- Top half of a small survey aircraft's body. It closes the equipment bay, and crews reach in through it before every flight.
- Datum, mm: x from the centre line, y aft from the nose, z up from the ground.
- Lower half: meets on a plane falling from z 29 at y 68.5 to z 20.3 at y 324.5.
- Nose cap: y 28, 111 wide, top at z 80.
- Hatch: 123 x 175, from y 60 to 235, flush with the skin, 4.5 thick. A battery holder 94 wide must pass through its opening. Plugs in the bay reach z 61.
- Spar sockets: 8 mm tubes swept back 15°, axes meeting at (0, 165, 21.6). Root plates at x ±84.5.
- Elevon drives, between the halves: axes swept back 15° from (0, 250.5, 21.6), each with a bearing block 11 mm square, a 10 mm coupler and a 4 mm square tube out to the wing.
- Wing locks: glued to the shell's edges, on each side from (100, 66.5) to (84.5, 81.5) in front and from (84.5, 267.5) to (59.5, 304) behind.
- Motor sleeve: 20 mm, y 280 to 305, axis z 16.5, held by a screw from above at y 286 through a 12 mm square saddle.
- A speed controller at (-39.5, 97) needs cooling air.
- Trailing edge: 2.6 thick.
- Hard belly landings; 300 a year.

This shell is mostly skin round a large opening, and it has to survive rough landings. Expanded polypropylene beads of 40 g/l, fused in a two-part mould, give a light skin that springs back. The cavity shapes the outside, and one core shapes all the rooms from below.

The hatch seat lies 4.5 mm under the skin, so the hatch sits flush. The gap round it is 0.3 mm at z 30, but both edges lean apart by 0.7°: at the skin it is about 0.4 mm at the low rear corners and 1.6 mm at the front edge. Beside the battery, a ledge 6 to 8 mm wide carries it and still leaves more than the holder's 94 mm.

Behind the nose, a ramp sinks from z 80.5 to 73 and feeds air through an opening of about 12 x 4 mm into the bay. At the tail, a 5.6 mm hole leads the screwdriver to the saddle's screw. The thin trailing edge belongs wholly to this shell, because a glue seam would split its 2.6 mm into two weak lips. Cells in the wing stubs leave 6 mm of foam over them, but only about 4 mm toward the hatch's seat and 3 mm beside the elevon couplers.

The part in build123d (millimetres):

```python
"""Upper shell."""

import functools
import math
from build123d import *

DRAFT = 1                                    # of moulded pockets, degrees; the plan outline has 0.6, the hatch's edge HATCH_DRAFT
LINE_W, LINE_DEPTH = 0.9, 0.6                # moulded outlines on the skin
VENT_MARK_D = 3.5                            # marks of the mould's steam vents
JOINT_X, TIP_X = 84.5, 420
ROOT_LE, ROOT_TE, ROOT_UP, ROOT_DOWN = (68.5, 29), (324.5, 20.3), 23.5, 11
TIP_LE, TIP_TE, TIP_UP, TIP_DOWN = (220.5, 27), (397, 20.3), 15.5, 6.5
TE_THICK = 2.6
AIRFOIL = [(0.01, 0.28, 0.4), (0.035, 0.55, 0.7), (0.08, 0.78, 0.93), (0.14, 0.93, 1), (0.23, 1, 0.98), (0.35, 0.95, 0.94),
           (0.5, 0.76, 0.88), (0.65, 0.48, 0.8), (0.8, 0.22, 0.52), (0.9, 0.09, 0.27), (1, 0, 0)]
SWEEP, HINGE_Y, HINGE_Z = 15, 250.5, 21.6
TUBE_WAY = 6.8
CHANNEL_U = (90, 178)
SPAR_V = -82.6
SOCKET_D = 8
SOCKET_U = (-14, 62)
STUB_SKIN, STUB_CELL_X, STUB_CELL_Y, STUB_WEB = 6, 77.5, 90, 15              # cells between the shells, in the wing stubs
STUB_CELL_EDGES = {1: [(66, STUB_CELL_Y), (61.3, 215), (53, 229.5), (38, 240), (24, 240)],       # inner edges in the upper and the lower shell
                   -1: [(58.5, STUB_CELL_Y), (56.5, 210), (46, 222.5), (35, 231.5), (21, 231.5)]}
PLATE_L, PLATE_T, PLATE_Z = 60, 2, (14.6, 34)                                # root plates
TAIL_Y = 304
TAIL_LIP = [(16.7, 286), (90, 286), (90, 310), (15.1, 310)]                  # the trailing edge, which is all upper shell
FRONT_LOCK = [(100, 66.5), (JOINT_X, 81.5)]  # inner edges of the two locks
REAR_LOCK = [(JOINT_X, 267.5), (83.5, 268), (59.5, TAIL_Y)]
SEAM_Y = 28
HUMP = [(SEAM_Y, 55.5, 80, 3.8), (55, 58, 81.5, 3.8), (80, 58.5, 81.5, 3.6), (108, 54, 80, 3.1), (141, 47.5, 75.5, 2.6), (180, 38, 64.5, 2.2),
        (210, 28.5, 54, 2.2), (235, 21.5, 46.5, 2.2), (275, 16.5, 36.5, 2.2), (306, 14.5, 30.5, 2.2)]
BELLY = [(SEAM_Y, 55.5, 12.5, 5), (55, 58, 9, 4.6), (80, 58.5, 7, 4.4), (120, 58, 5, 4.2), (160, 55.5, 4, 4), (200, 44, 4, 3.4),
         (240, 27, 4, 2.7), (275, 17, 3.5, 2.4), (306, 14.5, 3, 2.3)]
STUB_MARKS = [(76, 137), (75, 230), (50, 298)]
STUB = [(113, 113, 0, 0, 0), (81, JOINT_X, 14, 0, 0), (58, JOINT_X, 16.5, -19, 4)]
BLEND = [(56, 1.5), (75, 4), (110, 6), (170, 7), (235, 5), (303, 2.5)]        # y, leg of the cove between hump and stub
SCOOP, SCOOP_RAMP = [(0.8, 33), (5.5, 44), (7, 56)], ((33, 80.5), (51, 73))
PAD_X, PAD_Y, PAD, PAD_DOTS = 21.5, 46, (13, 21), 6
NOSE_ROOM = [(49, 24), (48.5, 50), (36, 70)]
TAIL_WELL = [(12.5, 212), (12.5, 246), (10.5, 262), (8, 282)]
TUNNEL = [(224, 16, 44.5), (262, 13, 36)]                                    # y, half width, top
BAY = [(22, 67), (42, 74), (51.5, 84), (54.5, 95), (53.5, 122), (49.7, 134), (49.7, 168), (52.5, 176), (52.5, 207.5), (43.5, 219), (33, 227.2),
       (16.5, 227.2), (16, 236)]
HATCH = [(0, 60), (25, 62), (45, 69), (57, 80), (61.5, 94), (60.5, 112), (57.5, 140), (56, 170), (57, 198), (56, 213), (48.5, 226), (36, 235),
         (18, 235.5), (0, 235)]
HATCH_WALL, HATCH_GAP, HATCH_DRAFT = 4.5, 0.3, 0.7
END_PLAY = 0.2
HORN_U = 5.5
HORN_HUB = (10, 2.8)
BEARING_L = 10.5
BEARING_W = 11
COUPLER_D = 10
COUPLER_L = 21
MOTOR_Y = 305
MOTOR_Z = 16.5
MOUNT_D = 20
MOUNT_L = 25
LOCK_SCREW_Y, LOCK_SCREW_Z, LOCK_HOLE = 286, 30.5, 5.4
SADDLE = 12
SADDLE_Z = (25, 28.2)
CAMERA_Y = 139.5
COS, SIN = math.cos(math.radians(SWEEP)), math.sin(math.radians(SWEEP))
SIDES = (1, -1)                              # left, right
HIGH = (Align.CENTER, Align.CENTER, Align.MAX)
SPLIT = Plane((0, *ROOT_LE), x_dir=(1, 0, 0), z_dir=(0, ROOT_LE[1] - ROOT_TE[1], ROOT_TE[0] - ROOT_LE[0]))
COUPLER_U = HORN_U + HORN_HUB[1]
BEARING_U = COUPLER_U + END_PLAY
JOURNAL_L = BEARING_L + 2 * END_PLAY
CEILING = NOSE_ROOM[-1][1]


def mix(a, b, share):
    return a + (b - a) * share


def split_z(y):
    """Height of the plane between the body shells."""
    return mix(ROOT_LE[1], ROOT_TE[1], (y - ROOT_LE[0]) / (ROOT_TE[0] - ROOT_LE[0]))


def swept(u, v=0, w=0, side=1):
    """A point by its place along, behind and above the hinge line."""
    return side * (u * COS - v * SIN), HINGE_Y + u * SIN + v * COS, HINGE_Z + w


def plan(u, v):
    return swept(u, v)[:2]


def at_x(x, v):
    """Plan point where the line v behind the hinge crosses x."""
    return plan((x + v * SIN) / COS, v)


def outboard(u, v=0, w=0, side=1):
    """A place with X outboard along the hinge line and Z up."""
    return Location(swept(u, v, w, side), (0, 0, 90 - side * (90 - SWEEP)))


def whole(half):
    """A symmetric outline from its left half."""
    return [*half, *((-x, y) for x, y in half[::-1] if x)]


def oblong(x0, x1, y0, y1):
    return [(x0, y0), (x1, y0), (x1, y1), (x0, y1)]


def leftward(outline):
    """The outline running counter-clockwise, so that its face looks along its plane's normal."""
    area = sum(a[0] * b[1] - a[1] * b[0] for a, b in zip(outline, [*outline[1:], outline[0]]))
    return outline if area > 0 else outline[::-1]


def both(solids):
    return [*solids, *(s.mirror(Plane.YZ) for s in solids)]


def drafted(outline, base, end, corner=0, draft=DRAFT):
    """A plan outline at height base, drawn in by its draft toward height end."""
    with BuildPart() as solid:
        with BuildSketch(Plane.XY.offset(base)) as sketch:
            Polygon(*leftward(outline), align=None)
            if corner:
                fillet(sketch.vertices(), corner)
        extrude(amount=abs(end - base), taper=draft)
    return solid.part if end > base else solid.part.mirror(Plane.XY.offset(base))


def pin(x, y, d, base, end, draft=DRAFT):
    """A round core or boss, d across at height base, with draft toward height end."""
    place = Plane((x, y, base), z_dir=(0, 0, end - base))
    return Solid.make_cone(d / 2, d / 2 - abs(end - base) * math.tan(math.radians(draft)), abs(end - base), place)


def trough(d, depth, length):
    """A round-bottomed groove along X for a tube on the X axis; it opens up for a positive depth, else down."""
    r, flare = d / 2, d / 2 + abs(depth) * math.tan(math.radians(DRAFT))
    with BuildPart() as solid:
        with BuildSketch(Plane.YZ):
            with BuildLine():
                ThreePointArc((-r, 0), (0, -math.copysign(r, depth)), (r, 0))
                Polyline((r, 0), (flare, depth), (-flare, depth), (-r, 0))
            make_face()
        extrude(amount=length)
    return solid.part


def engraving(skin, floor, lines=(), frames=(), marks=()):
    """The shallow lines, frames (x, y, width, length) and round marks on the top of a skin, as one cutter."""
    with BuildPart() as cutter:
        with BuildSketch(Plane.XY.offset(floor)):
            for points in lines:
                with BuildLine(mode=Mode.PRIVATE) as line:
                    FilletPolyline(*points, radius=3)
                add(Face(line.wire().offset_2d(LINE_W / 2)))
            for x, y, width, length in frames:
                with Locations((x, y)):
                    RectangleRounded(width + LINE_W, length + LINE_W, 1.5 + LINE_W)
                    RectangleRounded(width - LINE_W, length - LINE_W, 1.5, mode=Mode.SUBTRACT)
            with Locations(*marks):
                Circle(VENT_MARK_D / 2)
        extrude(amount=70)
        add(skin.moved(Pos(0, 0, -LINE_DEPTH)), mode=Mode.SUBTRACT)
    return cutter.part


def station(x):
    """The wing's section at x: leading edge, trailing edge, cant, heights over and under the chord."""
    share = (x - JOINT_X) / (TIP_X - JOINT_X)
    le, te = ((x, *(mix(a, b, share) for a, b in zip(root, tip))) for root, tip in ((ROOT_LE, TIP_LE), (ROOT_TE, TIP_TE)))
    return le, te, 0, mix(ROOT_UP, TIP_UP, share), mix(ROOT_DOWN, TIP_DOWN, share)


def airfoil(le, te, cant, up, down, fore=0, aft=0):
    """One section; fore and aft stretch its first and its last fifth."""
    le, te = Vector(le), Vector(te)
    normal = Vector(0, 0, 1).rotate(Axis.Y, -cant)

    def spot(s, height):
        return mix(le, te, s) + normal * height + (te - le).normalized() * (aft * max(0, 5 * s - 4) - fore * max(0, 1 - 5 * s) ** 2)

    top = [spot(s, up * a + TE_THICK / 2 * s ** 0.5) for s, a, _ in AIRFOIL]
    low = [spot(s, -down * b - TE_THICK / 2 * s ** 0.5) for s, _, b in AIRFOIL]
    run = [s ** 0.5 + s for s, _, _ in AIRFOIL]
    curve = Edge.make_spline([*top[::-1], spot(0, 0), *low], parameters=[*(-r for r in run[::-1]), 0, *(0.8 * r for r in run)])
    return Wire([curve, Edge.make_line(low[-1], top[-1])])


def row_at(rows, y):
    """The row at y, on smooth curves through the given rows that never overshoot them."""
    rates = [[(q - p) / (b[0] - a[0]) for p, q in zip(a, b)] for a, b in zip(rows, rows[1:])]
    slopes = [rates[0], *([2 * p * q / (p + q) if p * q > 0 else 0 for p, q in zip(a, b)] for a, b in zip(rates, rates[1:])), rates[-1]]
    k = max([0] + [i for i, row in enumerate(rows[:-1]) if row[0] <= y])
    h = rows[k + 1][0] - rows[k][0]
    t = (y - rows[k][0]) / h
    return [(1 + 2 * t) * (1 - t) ** 2 * a + t * (1 - t) ** 2 * h * p + t * t * (3 - 2 * t) * b + t * t * (t - 1) * h * q
            for a, b, p, q in zip(rows[k], rows[k + 1], slopes[k], slopes[k + 1])]


def oval(y, half, bottom, top, mid, full_below, full_above, start=-90):
    """A body section at y, widest at height mid, from where its sides lean in by the draft. Fullness 2 is an ellipse, 5 nearly square."""
    points = []
    for k in range(32):
        c, s = (f(math.radians(start + k * 360 / 32)) for f in (math.cos, math.sin))
        full, high = (full_above, top - mid) if s > 0 else (full_below, mid - bottom)
        r = (abs(c) ** full + abs(s) ** full) ** (-1 / full)
        points.append(((half - high * abs(s) * r * math.tan(math.radians(1.5 * DRAFT))) * c * r, y, mid + high * s * r))
    return Wire([Edge.make_spline(points, periodic=True, parameters=list(range(33)))])


@functools.cache
def fuselage(way, wall=0):
    """The hump (way 1) or the belly (way -1), or the room one wall inside it; widest just beyond the split."""
    rows, sections = HUMP if way > 0 else BELLY, []
    for angle in range(0, 181, 12):
        y, half, z, full = row_at(rows, mix(rows[0][0], rows[-1][0], (1 - math.cos(math.radians(angle))) / 2))
        mid, z = split_z(y) - 1.5 * way, z - wall * way
        sections.append(oval(y, half - wall, *sorted((z, 2 * mid - z)), mid, full, full, -90 * way))
    return Solid.make_loft(sections)


@functools.cache
def stubs():
    """The wing's section carried through the body, with the strakes at its front."""
    sections = []
    for side, rows in ((1, STUB), (-1, STUB[::-1])):
        for x, like, fore, aft, deeper in rows:
            le, te, cant, up, down = station(like)
            sections.append(airfoil((side * x, *le[1:]), (side * x, *te[1:]), cant, up, down + deeper, fore, aft))
    return Solid.make_loft(sections, ruled=True)


@functools.cache
def blends():
    """The two coves between the hump and the wing stubs: arcs whose ends sink just under both skins."""
    hump = fuselage(1).faces().sort_by(SortBy.AREA)[-1]
    stub = stubs().faces().sort_by(SortBy.AREA)[-1]
    sections = []
    for k in range(17):
        y, leg = row_at(BLEND, mix(BLEND[0][0], BLEND[-1][0], (1 - math.cos(k * math.pi / 16)) / 2))
        floor = stub.find_intersection_points(Axis((0, y, 0), (0, 0, 1)))
        z = max(point.Z for point, _ in floor)
        crease, wall = max(hump.find_intersection_points(Axis((0, y, z), (1, 0, 0))), key=lambda hit: hit[0].X)
        wall = Vector(wall.X, 0, wall.Z).normalized()
        rise = hump.closest_points(Vertex(crease + Vector(-wall.Z, 0, wall.X) * leg))[0]
        top, toe = Vector(rise.X, y, rise.Z) - wall * 0.25, crease + Vector(leg, 0, -0.25)
        middle = mix(crease, (top + toe) / 2, 0.52) + (wall + Vector(0, 0, 1)) * 0.1
        inside = crease - (wall + Vector(0, 0, 1)) * 1.2
        sections.append(Wire([Edge.make_three_point_arc(top, middle, toe), Edge.make_line(toe, inside), Edge.make_line(inside, top)]))
    return both([Solid.make_loft(sections)])


@functools.cache
def back():
    """The whole top of the centre body, which the upper shell and the hatch are cut from."""
    with BuildPart() as body:
        add(fuselage(1))
        add(stubs())
        add(blends())
    return body.part


def hatch_wall(grow, lean):
    """The hatch's outline as a wall that leans out (1) or in (-1) as it rises."""
    middle, reach = (HATCH[0][1] + HATCH[-1][1]) / 2, (HATCH[-1][1] - HATCH[0][1]) / 2
    wide, rings = max(x for x, _ in HATCH), []
    for z in (30, 90):
        more = grow + lean * (z - 30) * math.tan(math.radians(HATCH_DRAFT))
        points = [(x * (1 + more / wide), middle + (y - middle) * (1 + more / reach), z) for x, y in whole(HATCH)]
        rings.append(Wire([Edge.make_spline(points, periodic=True)]))
    return Solid.make_loft(rings, ruled=True)


def hatch_seat():
    """What lies one wall under the skin: the hatch's underside and the ledge that it rests on."""
    return [fuselage(1, HATCH_WALL), stubs().moved(Pos(0, 0, -HATCH_WALL))]


PLATE_Y = at_x(JOINT_X, SPAR_V)[1]
SHELL_PLAN = whole([(FRONT_LOCK[0][0], 0), *FRONT_LOCK, *REAR_LOCK])


def shell_rooms(way):
    """What both shells leave free on their left side for the root plate and the linkage; way 1 for the upper shell."""
    base, plate_end = HINGE_Z - 8 * way, PLATE_Z[1] if way > 0 else 0
    bearing = [plan(u, v) for u, v in oblong(BEARING_U - 0.25, COUPLER_U + JOURNAL_L, -BEARING_W / 2 - 0.2, BEARING_W / 2 + 0.2)]
    return [drafted(oblong(JOINT_X - PLATE_T - 0.2, JOINT_X + 3, PLATE_Y - PLATE_L / 2 - 0.4, PLATE_Y + PLATE_L / 2 + 0.4), base, plate_end),
            drafted(bearing, base, HINGE_Z + way * BEARING_W / 2),
            outboard(COUPLER_U + JOURNAL_L - 1) * trough(COUPLER_D + 0.8, -10 * way, COUPLER_L - JOURNAL_L + 1.5),
            outboard(COUPLER_U + JOURNAL_L) * trough(TUBE_WAY, -10 * way, CHANNEL_U[0] - COUPLER_U - JOURNAL_L + 4),
            outboard(SOCKET_U[0], SPAR_V) * trough(SOCKET_D, -10 * way, SOCKET_U[1] - SOCKET_U[0] + 5)]


def stub_cells(way):
    """The two cells in one shell's left wing stub, ahead of the spar's web and behind it; way 1 for the upper shell."""
    front, *rear = STUB_CELL_EDGES[way]
    inner, fore, aft = rear[0][0], SPAR_V - STUB_WEB / 2, SPAR_V + STUB_WEB / 2
    outlines = [[front, (STUB_CELL_X, STUB_CELL_Y), at_x(STUB_CELL_X, fore), at_x(inner, fore)],
                [*rear, at_x(rear[-1][0], -STUB_WEB / 2 - 1), at_x(STUB_CELL_X, -STUB_WEB / 2), at_x(STUB_CELL_X, aft), at_x(inner, aft)]]
    roof = stubs().moved(Pos(0, 0, -way * STUB_SKIN))
    return [drafted(outline, split_z(CAMERA_Y) - 6.5 * way, HINGE_Z + 32 * way) & roof for outline in outlines]


def tail_lips():
    return both([drafted(TAIL_LIP, HINGE_Z + 5, HINGE_Z - 10)])


def pocket(x, y, width, length, base, end):
    """The room for a block that is glued in."""
    return drafted(oblong(x - width / 2 - 0.25, x + width / 2 + 0.25, y - length / 2 - 0.25, y + length / 2 + 0.25), base, end)


def mount_seat(way):
    return Pos(0, MOTOR_Y - MOUNT_L, MOTOR_Z) * Rot(0, 0, 90) * trough(MOUNT_D, -14 * way, MOUNT_L + 5)


@functools.cache
def upper_skin():
    """The upper shell's outside, with the hatch seat, the scoop and the two pads."""
    with BuildPart() as recess:
        add(hatch_wall(HATCH_GAP, 1))
        for seat in hatch_seat():
            add(seat, mode=Mode.SUBTRACT)
    with BuildPart() as scoop:
        with BuildSketch(Plane.YZ):
            (y0, z0), (y1, z1) = SCOOP_RAMP
            Polygon((y0, z0), (y1, z1), (y1 + 10, z1), (y1 + 10, z0 + 5), (y0, z0 + 5), align=None)
        extrude(amount=10, both=True)
        add(drafted(whole(SCOOP), z0 + 3, z1 - 1), mode=Mode.INTERSECT)
    with BuildPart() as under_split:
        with Locations(SPLIT):
            Box(700, 700, 80, align=HIGH)
        add(tail_lips(), mode=Mode.SUBTRACT)
    pads = engraving(fuselage(1), CEILING, frames=[(s * PAD_X, PAD_Y, *PAD) for s in SIDES],
                     marks=[(s * PAD_X, PAD_Y + k * PAD_DOTS) for s in SIDES for k in SIDES])
    vents = engraving(stubs(), HINGE_Z, marks=whole(STUB_MARKS))
    with BuildPart() as skin:
        add(back())
        add(under_split.part, mode=Mode.SUBTRACT)
        add(drafted(SHELL_PLAN, HINGE_Z - 7, 90, draft=0.6), mode=Mode.INTERSECT)
        for cutter in (recess.part, scoop.part, pads, vents, pin(0, LOCK_SCREW_Y, LOCK_HOLE + 0.2, LOCK_SCREW_Z + 6, SADDLE_Z[1])):
            add(cutter, mode=Mode.SUBTRACT)
    return skin.part


@functools.cache
def upper_rooms():
    """The hollows and openings that the upper shell has from below."""
    with BuildPart() as nose_room:
        with BuildSketch(Plane.XZ.offset(1 - SEAM_Y)) as section:
            Polygon(*whole(NOSE_ROOM), align=None)
            fillet(section.vertices().filter_by(lambda v: v.Y > NOSE_ROOM[0][1] + 1), 3)
        extrude(amount=SEAM_Y - BAY[2][1] - 2)
    tunnel = Solid.make_loft([oval(y, half, 2 * MOTOR_Z - top, top, MOTOR_Z, 3.2, 3.2) for y, half, top in TUNNEL], ruled=True)
    inlet = oblong(-SCOOP[1][0] - 0.5, SCOOP[1][0] + 0.5, SCOOP_RAMP[1][0] + 0.4, SCOOP[2][1] - 0.4)
    return [nose_room.part, drafted(whole(BAY), HINGE_Z, 85), tunnel, drafted(inlet, CEILING - 2, SCOOP_RAMP[1][1] + 2),
            drafted(whole(TAIL_WELL[1:]), MOTOR_Z, MOTOR_Z + 9), mount_seat(1), *both([*shell_rooms(1), *stub_cells(1)]),
            pocket(0, LOCK_SCREW_Y, SADDLE, SADDLE, MOTOR_Z + 5, SADDLE_Z[1])]


@functools.cache
def make_upper_shell():
    with BuildPart() as shell:
        add(upper_skin())
        for room in upper_rooms():
            add(room, mode=Mode.SUBTRACT)
    return shell.part


result = make_upper_shell()
```
